The face camera of a ward robot sits in a neck cover that slopes 33 degrees from the horizontal, but it has to look forward and only 20 degrees up. The cover is 3 mm thick and comes in two halves, left and right, whose seam of 0.5 mm runs through the middle of an opening with round ends, 44.4 x 20.4 mm. The halves must still come apart for service. Fill it, and hold the camera, a cylinder 10 mm across and 14 long. Two microphones of 10 mm go behind the same part, 15 mm to each side of the opening's middle and 2 mm down the slope; they need to hear through it. No load except wiping with disinfectant. One goes on each of 300 robots a year.

Square to the slope, the camera would look up at 57 degrees, so the part has to turn it by 37. It does this with a short round hood, 14 mm across, that grows out of a flat plate. The hood's bore of 10.2 mm leaves a 0.1 mm glue line round the camera, and its wall is 1.9.

The plate is 44.2 x 20.2 and 3 mm thick, so it lies flush in the opening with a gap of 0.1 mm all round. Glue goes only on the edge that lies in the robot's right half of the cover; all round, it would tie both halves together. Two 3 mm holes lead sound to the microphones, which are stuck on behind.

A bore 37 degrees off square to the plate would need a slide in a mould. For 300 small pieces a year I print it in ABS, flat on its back and solid, and paint it to close the layers against dirt. Prints stray by some 0.2 mm, twice the gaps for glue, so I print the bore at 9.8 and the plate at 44.6 x 20.6, which leaves something to take off; the program has the finished sizes. Before painting I drill the bore out to 10.2 and file the plate's edge to 44.2 x 20.2, and I mask both. The hood's rim is rounded by 0.8 mm.

The part in CadQuery (millimetres):

```python
"""Camera bezel. It lies in the neck's slope; its hood turns the camera forward.

It is drawn flat: z = 0 is the plate's back, and y points up the slope.
"""

import math
import cadquery as cq

WALL = 3  # formed and moulded covers
BOND = 0.1  # glue line
PLINTH_Z = 924
NECK = [(-56, PLINTH_Z, 0), (76, 1010, 30), (121, 1010, 5)]
FACE_CAMERA_W = 44
FACE_CAMERA_H = 20
FACE_CAMERA_AIM = 20
FACE_CAMERA_D = 10
HOOD_D = 14
FACE_MIC = (15, -2)


def sin(degrees):
    return math.sin(math.radians(degrees))


def cos(degrees):
    return math.cos(math.radians(degrees))


NECK_SLOPE = math.degrees(math.atan2(NECK[1][1] - NECK[0][1], NECK[1][0] - NECK[0][0]))

ACROSS = (1, 0, 0)
LENS_TILT = 90 - NECK_SLOPE - FACE_CAMERA_AIM
LENS = cq.Plane(origin=(0, -4.4, WALL + 4.6), xDir=ACROSS, normal=(0, -sin(LENS_TILT), cos(LENS_TILT)))

plate = (
    cq.Workplane("XY")
    .slot2D(FACE_CAMERA_W + 0.2, FACE_CAMERA_H + 0.2)
    .pushPoints([FACE_MIC, (-FACE_MIC[0], FACE_MIC[1])])
    .circle(1.5)
    .extrude(WALL)
)
hood = cq.Workplane(LENS).circle(HOOD_D / 2).extrude(-20).edges(">Z").fillet(0.8)
bore = cq.Workplane(LENS).circle(FACE_CAMERA_D / 2 + BOND).extrude(-20)
below = cq.Workplane("XY").rect(2 * FACE_CAMERA_W, 2 * FACE_CAMERA_W).extrude(-30)

bezel = plate.union(hood).cut(bore).cut(below)

result = bezel
```
